This plate carries a robot arm along a floor beam. Datum: arm axis at the plate's top; x along the beam, y rearward.

- Below: guide blocks at x −90 and 306, y ±120, M8 threads 40 x 40.
- Above: the arm's foot, 350 square, M16 at ±145, ±145; 8 mm dowels at (±160, 95).
- Drive at (309, −8): a 64 mm pinion passes through and shifts ±2 in y; M6 at ±50, ±28. Draw block: M5 at (292 ± 13, 43).
- Stop striker below: M12 at (100 ± 28, 165), 10 mm dowel between.
- M5 from below: pump (−88, −44 ± 31), distributor (−5, 4 ± 18), oiler (−142, 4 ± 6.5), earth (200, 88).
- Cable bushes, 30 mm: (70, 56), (243, 56). Clips, M6: (150, 76), (216, 120), (100, 33).
- Tow arm: M8 in the rear edge, x −140 ± 25.

Beam ends come within 300 mm of x = 100. Load: 250 kg, tipping 1.1 kN m. Sixty a year.

Nearly everything bolts to two parallel faces, so I start from S235 plate, flame-cut, then ground on both faces to 20 mm, and only then milled on outline, bores and dowel holes. Ground before the flame, it would warp again.

The plate runs from x = −180 to 380 and is 360 mm wide. At the end of travel it stays 20 mm inside the beam.

The foot's screws lie only 25 mm outside the rail lines, so tipping loads across the beam bend the plate over a short lever. Twenty millimetres also leaves the M16 screws room for 1.25 diameters of thread.

The arm's foot covers two of the guide blocks. Their M8 heads are therefore sunk 9 mm, and 11 mm of plate remains under them. The striker's M12 heads are sunk 12.5 mm.

The drive's bore is 72 mm: 4 mm round the pinion, or 2 mm when it is shifted fully. Six 6.6 mm holes hold the plate down while its outline is milled.

The model, in CadQuery:

```python
"""Carriage plate."""

import cadquery as cq

PITCH = {3: 0.5, 4: 0.7, 5: 0.8, 6: 1, 8: 1.25, 10: 1.5, 12: 1.75, 16: 2, 24: 3}  # ISO 261 coarse
TAP_DRILL = {3: 2.5, 4: 3.3, 5: 4.2, 6: 5, 8: 6.8, 10: 8.5, 12: 10.2, 16: 14, 24: 21}
CLEARANCE = {3: 3.4, 4: 4.5, 5: 5.5, 6: 6.6, 8: 9, 10: 11, 12: 13.5, 16: 17.5}  # ISO 273 medium
COUNTERBORE = {3: 6.5, 4: 8, 5: 10, 6: 11, 8: 14, 10: 18, 12: 20, 16: 28}
LEAD_IN = 0.5
REAM_RUN_OUT = 1
SHEAR_DOWEL = (10, 24)


def grid(us, vs):
    return [(u, v) for u in us for v in vs]


def both(half, middle=0):
    return middle - half, middle + half


def around(at, spots):
    return [(at[0] + u, at[1] + v) for u, v in spots]


PINION, FELT_WHEEL = (2, 30), (2, 18)  # module, teeth
RAIL_Y = 120
BLOCK_BOLTS = 40
RACK_Y = 22
STRIKER_X = 100
STRIKER_Y = 165
PLATE_ENDS, PLATE_W, PLATE_T, PLATE_R, BLOCK_XS = (-180, 380), 360, 20, 10, (-90, 306)
DRIVE = (309, RACK_Y - PINION[0] * PINION[1] / 2)
FELT = (-160, RACK_Y - FELT_WHEEL[0] * FELT_WHEEL[1] / 2)
FOOT_BOLTS, FOOT_DOWELS, DOWEL_D = grid(both(145), both(145)), grid(both(160), [95]), 8
DRIVE_PLATE = (116, 84, 10)
DRIVE_SLOTS = grid(both(50), both(28))
DRAW_BLOCK, DRAW_X, DRAW_GAP = (40, 12, 10), DRIVE[0] - 17, 3  # its screw draws the pinion into mesh
DRAW_Y = DRIVE[1] + DRIVE_PLATE[1] / 2 + DRAW_GAP + DRAW_BLOCK[1] / 2
DRAW_SPOTS = around((DRAW_X, DRAW_Y), grid(both(13), [0]))
PUMP_AT = (-88, -44)
PUMP_EARS = grid([0], both(31))
METER_AT = (-5, FELT[1])
METER_EARS = grid([0], both(18))
OILER_SPOTS = grid([18], both(6.5))
TRACK_CLIP_SPOTS = [(150, 76), (216, RAIL_Y), (100, 33)]  # the first clip hangs midway between rack and rail strip
CABLE_HOLE_SPOTS = [(70, 56), (243, 56)]
BLOCK_SPOTS = [
    spot
    for block in grid(BLOCK_XS, both(RAIL_Y))
    for spot in around(block, grid(both(BLOCK_BOLTS / 2), both(BLOCK_BOLTS / 2)))
]
STRIKER_SPOTS = grid(both(28, STRIKER_X), [STRIKER_Y])
TOW_SPOTS = grid(both(25, -140), [-PLATE_T / 2])  # for the tow arm and strain relief of the cell's energy chain
PLATE_EARTH = [(200, 88)]
PLATE_HOLDS = grid((-120, 20, 165), both(80))  # they hold it on the mill
PUMP_METER_OILER_SPOTS = around(PUMP_AT, PUMP_EARS) + around(METER_AT, METER_EARS) + around(FELT, OILER_SPOTS)


def tapped(part, face, spots, size, depth):
    """Blind threads at their nominal size, cut along the normal of face, with the tap drill three pitches deeper."""
    return (
        part.copyWorkplane(face)
        .pushPoints(spots)
        .circle(TAP_DRILL[size] / 2)
        .cutBlind(depth + 3 * PITCH[size])
        .copyWorkplane(face)
        .pushPoints(spots)
        .circle(size / 2)
        .cutBlind(depth)
    )


# blank
plate = (
    cq.Workplane("XY")
    .moveTo(sum(PLATE_ENDS) / 2, 0)
    .rect(PLATE_ENDS[1] - PLATE_ENDS[0], PLATE_W)
    .extrude(-PLATE_T)
    .edges("|Z")
    .fillet(PLATE_R)
)

# from the top
top = cq.Workplane("XY")
plate = (
    plate.copyWorkplane(top)
    .pushPoints([DRIVE]).cskHole(72, 72 + 2 * LEAD_IN, 90)
    .pushPoints(CABLE_HOLE_SPOTS).cskHole(30, 30 + 2 * LEAD_IN, 90)
    .pushPoints(BLOCK_SPOTS).cboreHole(CLEARANCE[8], COUNTERBORE[8], 9)
    .pushPoints(STRIKER_SPOTS).cboreHole(CLEARANCE[12], COUNTERBORE[12], 12.5)
    .pushPoints(FOOT_BOLTS).hole(16)
    .pushPoints(FOOT_DOWELS).hole(DOWEL_D, 12 + REAM_RUN_OUT)
    .pushPoints(around(DRIVE, DRIVE_SLOTS)).hole(6)
    .pushPoints(DRAW_SPOTS).hole(TAP_DRILL[5], 12 + 3 * PITCH[5])
    .pushPoints(DRAW_SPOTS).hole(5, 12)
    .pushPoints(PLATE_HOLDS).hole(CLEARANCE[6])
)

# from the underside
underside = cq.Workplane("XY", origin=(0, 0, -PLATE_T))
plate = tapped(plate, underside, PUMP_METER_OILER_SPOTS, 5, 12)
plate = tapped(plate, underside, TRACK_CLIP_SPOTS, 6, 11)
plate = tapped(plate, underside, PLATE_EARTH, 5, 10)
plate = (
    plate.copyWorkplane(underside)
    .pushPoints([(STRIKER_X, STRIKER_Y)])
    .circle(SHEAR_DOWEL[0] / 2)
    .cutBlind(SHEAR_DOWEL[1] / 2 + REAM_RUN_OUT)
)

# from the +Y edge
edge = cq.Workplane("XZ", origin=(0, PLATE_W / 2, 0))
plate = tapped(plate, edge, TOW_SPOTS, 8, 16)

result = plate
```
